On a robot track's carriage, three supports in a row carry one side of the top plate above the lower ledge. The ledge's top and the plate's seat are 72 mm apart. The supports are centred 350 mm before the carriage's middle, 95 mm before it and 350 mm after it.

A fixed deck passes 40 mm from their common centre line on one side. The nearest drive part begins 75 mm after the centre of the middle support.

The plate comes off for service and must return to the same place, located at the two outer supports. With the robot stretched out, one support carries about 13 kN down or 6 kN up, and the drive's push passes through all three. The plate is screwed down from above. We need 300 a year.

Strength is no problem: 13 kN on a block of 60 × 110 mm is about 2 MPa. The fixings set the size. Two M16 screws sit 64 mm apart along the block, with room between them for a locating pin and 23 mm from each to the end. The threads are 35 mm deep, over twice the diameter. A width of 60 mm leaves 10 mm to the deck.

The pin's hole is reamed to 11.98 mm, 20 deep, for a pressed 12 mm pin. Only the outer two blocks need it, but all three have it, so there is one drawing and no wrong place.

Each block is sawn from S235 flat bar, a little tall, and welded to the ledge. The three tops are then milled level together, tapped and reamed. That gives the plate one flat seat, which three blocks finished singly would lose in welding.

CAD program (CadQuery, mm):

```python
"""Spacer block. The origin is in the middle of its top face, which carries the plate; y runs along the carriage."""

import cadquery as cq

BEAM_H = 200
BEAM_Z = 90
BEAM_TOP = BEAM_Z + BEAM_H
PAD_T = 18
SEAT_Z = BEAM_TOP + PAD_T
BLOCK_H = 60
PLATE_Z = 476
PLATE_SEAT = 3
PLATE_SEAT_Z = PLATE_Z + PLATE_SEAT
LEDGE_Z = SEAT_Z + BLOCK_H
LEDGE_T = 39
LEDGE_TOP = LEDGE_Z + LEDGE_T
SPACER_W = 60
SPACER_L = 110
SPACER_H = PLATE_SEAT_Z - LEDGE_TOP
SPACER_SCREW_Y = (-32, 32)
PLATE_DOWEL_D = 12
PLATE_DOWEL_HOLE = 20
PITCH = {4: 0.7, 5: 0.8, 6: 1, 8: 1.25, 10: 1.5, 12: 1.75, 16: 2, 20: 2.5}
CORE = {4: 3.3, 5: 4.2, 6: 5, 8: 6.8, 10: 8.5, 12: 10.2, 16: 14, 20: 17.5}
THREAD_DEPTH = {5: 10, 6: 16, 8: 22, 12: 20, 16: 35}  # blind holes; the drill goes three pitches deeper
DOWEL_GRIP = 0.02  # a pressed dowel's hole is reamed so much under size, and the one that it slides into so much over

screw_points = [(0, y) for y in SPACER_SCREW_Y]

spacer = (
    cq.Workplane("XY")
    .workplane(offset=-SPACER_H)
    .box(SPACER_W, SPACER_L, SPACER_H, centered=(True, True, False))
    .faces(">Z")
    .workplane(origin=(0, 0, 0))
    .pushPoints(screw_points)
    .hole(16, THREAD_DEPTH[16])
    .pushPoints(screw_points)
    .hole(CORE[16], THREAD_DEPTH[16] + 3 * PITCH[16])
    .pushPoints([(0, 0)])
    .hole(PLATE_DOWEL_D - DOWEL_GRIP, PLATE_DOWEL_HOLE)
)

result = spacer
```
